A floor-mounted industrial robot needs a plate on its cast-iron base that carries the type, serial number, mass and supply data. It sits on a flat, painted pad that is 96 mm wide and about 130 mm high and leans 1.5° from upright, with at least 15 mm of iron behind it. The hall is dusty and the plate gets wiped with oily rags, but it carries no load. It must stay on for the robot's life, yet come off if the data change. We need 60 a year.

The plate only has to be flat, legible and lasting, so it is 2 mm aluminium sheet, laser-cut, powder-coated black and then engraved. At 60 a year, programs for cutting and engraving are all the tooling it needs.

Cutting and coating alone would leave the plate blank. So the type, serial number, mass and supply data are engraved after coating, in letters 4 mm high, through the coat and 0.2 mm into the metal, where oily rags can't wipe them off. The bare metal shows bright against the black, and doesn't rust. The data differ from robot to robot, so the engraving program holds them, and the model shows the plate that all robots share, before its letters are cut.

It measures 92 × 116 mm, which uses most of the pad and leaves 2 mm of iron showing on either side. The 4 mm corner radii leave no sharp point for a rag to catch.

Glue would make a change of data awkward, so four M5 button-head screws hold it. Their 5.5 mm holes lie 9 mm in from the edges, 74 × 98 mm apart, and leave the middle free for text. The iron behind is thick enough for blind threads, so the screws don't open the base to dust.

The model, in build123d:

```python
"""Rating plate, drawn lying flat: the origin is the middle of its back, which seats on the pad; x runs across the pad, y up it and z out of it."""

import math
from dataclasses import dataclass, replace
from build123d import *

HERE = Location()  # the origin, unturned
PITCH = {3: 0.5, 4: 0.7, 5: 0.8, 6: 1, 8: 1.25, 10: 1.5, 12: 1.75, 14: 1.5, 16: 2, 30: 1.5}  # coarse, but for M14 and M30, which are fine
TAP_DRILL = {3: 2.5, 4: 3.3, 5: 4.2, 6: 5, 8: 6.8, 10: 8.5, 12: 10.2, 14: 12.5, 16: 14, 30: 28.5}
CLEARANCE = {3: 3.4, 4: 4.5, 5: 5.5, 6: 6.6, 8: 9, 10: 11, 12: 13.5, 16: 17.5}
COUNTERBORE = {4: 8, 5: 10, 6: 11, 8: 15, 10: 18, 12: 20, 16: 26}
HEADS = {  # across, high, key
    "ISO4762": {4: (7, 4, 3), 5: (8.5, 5, 4), 6: (10, 6, 5), 8: (13, 8, 6), 10: (16, 10, 8), 12: (18, 12, 10), 16: (24, 16, 14)},
    "ISO7380": {3: (5.7, 1.65, 2), 4: (7.6, 2.2, 2.5), 5: (9.5, 2.75, 3), 6: (10.5, 3.3, 4), 8: (14, 4.4, 5)},
    "ISO10642": {8: (17.9, 4.95, 5)},
}
DRILL_POINT = 140
AXES = {"+X": (1, 0, 0), "-X": (-1, 0, 0), "+Y": (0, 1, 0), "-Y": (0, -1, 0), "+Z": (0, 0, 1), "-Z": (0, 0, -1)}


def facing(way, x=0, y=0, z=0, turn=0):
    """A place whose own z points that way, turned about it."""
    return Location(Plane((x, y, z), (0, 1, 0) if "X" in way else (1, 0, 0), AXES[way])) * Rot(0, 0, turn)


def polar(radius, angle):
    return radius * math.cos(math.radians(angle)), radius * math.sin(math.radians(angle))


def spots(at, points):
    return [at * Pos(*point) for point in points]


def corners(half_x, half_y):
    return [(half_x, -half_y), (half_x, half_y), (-half_x, half_y), (-half_x, -half_y)]


def rounded_box(x0, x1, y0, y1, r):
    return [(x1 - r, y0 + r, r), (x1 - r, y1 - r, r), (x0 + r, y1 - r, r), (x0 + r, y0 + r, r)]


def centred(size, corner):
    return rounded_box(-size[0] / 2, size[0] / 2, -size[1] / 2, size[1] / 2, corner)


def wrapped(circles, inset=0):
    """A line drawn anticlockwise round circles (x, y, r); one with a negative r dents it. For each arc: x, y, r, first angle, sweep."""
    circles = [(x, y, r - inset) for x, y, r in circles]
    leave = [math.degrees(math.atan2(y1 - y0, x1 - x0) - math.acos((r0 - r1) / math.hypot(x1 - x0, y1 - y0)))
             for (x0, y0, r0), (x1, y1, r1) in zip(circles, circles[1:] + circles[:1])]
    return [(x, y, r, leave[k - 1], (leave[k] - leave[k - 1]) % 360 - 360 * (r < 0)) for k, (x, y, r) in enumerate(circles)]


def outline(circles, inset=0):
    if len(circles) == 1:
        x, y, r = circles[0]
        return Face(Wire.make_circle(r - inset, Plane((x, y, 0), (1, 0, 0), (0, 0, 1))))
    arcs = [[Vector(x, y) + Vector(*polar(r, first + sweep * t)) for t in (0, 0.5, 1)] for x, y, r, first, sweep in wrapped(circles, inset)]
    return Face(Wire([edge for k, arc in enumerate(arcs) for edge in (Edge.make_line(arcs[k - 1][2], arc[0]), Edge.make_three_point_arc(*arc))]))


def section(points, plane=Plane.XZ):
    return plane * Face(Wire.make_polygon(points))


def spun(at, points):
    """A body of revolution about the z of at, from (radius, z) corners."""
    return Solid.revolve(section(points), 360, Axis.Z).moved(at)


@dataclass
class Holes:
    """Like holes: drilled, reamed, or tapped to depth. seat: a flat counterbore (diameter, height) that ends at the place. above: metal over the place. sink: a countersink."""

    name: str
    places: list
    d: float
    depth: float
    kind: str = "drill"
    seat: tuple = None
    above: float = 0
    sink: float = 0
    angle: float = DRILL_POINT
    past: float = 2  # the drill goes so much deeper than the reamer

    @property
    def drill(self):
        return {"drill": self.d, "tap": TAP_DRILL.get(self.d), "ream": self.d - 0.2}[self.kind]

    @property
    def drilled(self):
        return self.depth + {"drill": 0, "tap": 2 * PITCH.get(self.d, 0), "ream": self.past}[self.kind]

    @property
    def point(self):
        return self.drill / 2 / math.tan(math.radians(self.angle / 2))

    def solids(self):
        wall = [(self.seat[0] / 2, self.seat[1]), (self.seat[0] / 2, 0), (self.d / 2, 0)] if self.seat else [(self.d / 2, self.above)]
        wall = [(self.sink / 2 + 0.5, 0.5), (self.d / 2, (self.d - self.sink) / 2)] if self.sink else wall
        wall += [(self.d / 2, -self.depth)] + [(self.drill / 2, -self.depth), (self.drill / 2, -self.drilled)] * (self.kind != "drill")
        hole = spun(HERE, [(0, wall[0][1]), *wall, (0, -self.drilled - self.point)])
        return [hole.moved(place) for place in self.places]

    def threads(self):
        return [{"male": False, "d": self.d, "pitch": PITCH[self.d], "from": list(p.position), "to": list((p * Pos(0, 0, -self.depth)).position)}
                for p in self.places if self.kind == "tap"]


def cut(features):
    """Takes machined features off the piece that is being built: faces and seats, then holes."""
    for holes in (False, True):
        if solids := [solid for feature in features if isinstance(feature, Holes) == holes for solid in feature.solids()]:
            add(solids, mode=Mode.SUBTRACT)


def seen_from(piece, places):
    return [piece.inverse() * place for place in places]


@dataclass
class Screws:
    """Like screws, each at the face that its head bears on; grip: from there to the thread."""

    name: str
    places: list
    m: int
    length: float
    grip: float
    standard: str = "ISO4762"

    def __getitem__(self, some):
        return replace(self, places=self.places[some])

    def clear(self, piece=HERE, sunk=0, start=0, through=None):
        """Their clearance holes in the piece that stands there."""
        return Holes(self.name, seen_from(piece, [p * Pos(0, 0, -start) for p in self.places]), CLEARANCE[self.m], (through or self.grip - start) + 1,
                     seat=(max(COUNTERBORE[self.m], math.ceil(HEADS[self.standard][self.m][0] + 1)), sunk) if sunk else None,
                     sink=HEADS[self.standard][self.m][0] * (self.standard == "ISO10642"))

    def tapped(self, piece=HERE, above=0, wall=0):
        """Their tapped holes; wall: they go through one so thick."""
        depth = max(self.length - self.grip + 1.5 * PITCH[self.m], wall + 2 * PITCH[self.m])
        return Holes(self.name, seen_from(piece, [p * Pos(0, 0, -self.grip) for p in self.places]), self.m, math.ceil(depth), "tap", above=above)


RATING_Y = -302
RATING_Z = 132
RATING_PLATE = (92, 116, 2)
RATING_FACE = facing("-Y", y=RATING_Y) * Rot(-1.5, 0, 0) * Pos(0, RATING_Z)
RATING_SCREWS = Screws("Rating plate screw", spots(RATING_FACE * Pos(0, 0, RATING_PLATE[2]), corners(RATING_PLATE[0] / 2 - 9, RATING_PLATE[1] / 2 - 9)), 5, 10, RATING_PLATE[2], "ISO7380")
RATING_CUTS = [RATING_SCREWS.clear(RATING_FACE)]
circles = centred(RATING_PLATE, 4)
thickness = RATING_PLATE[2]
cuts = RATING_CUTS

# drawn before engraving: each robot's own data are cut after coating, in letters 4 high and 0.2 deep in the metal
with BuildPart() as piece:
    extrude(outline(circles), thickness)
    cut(cuts)

result = piece.part
```
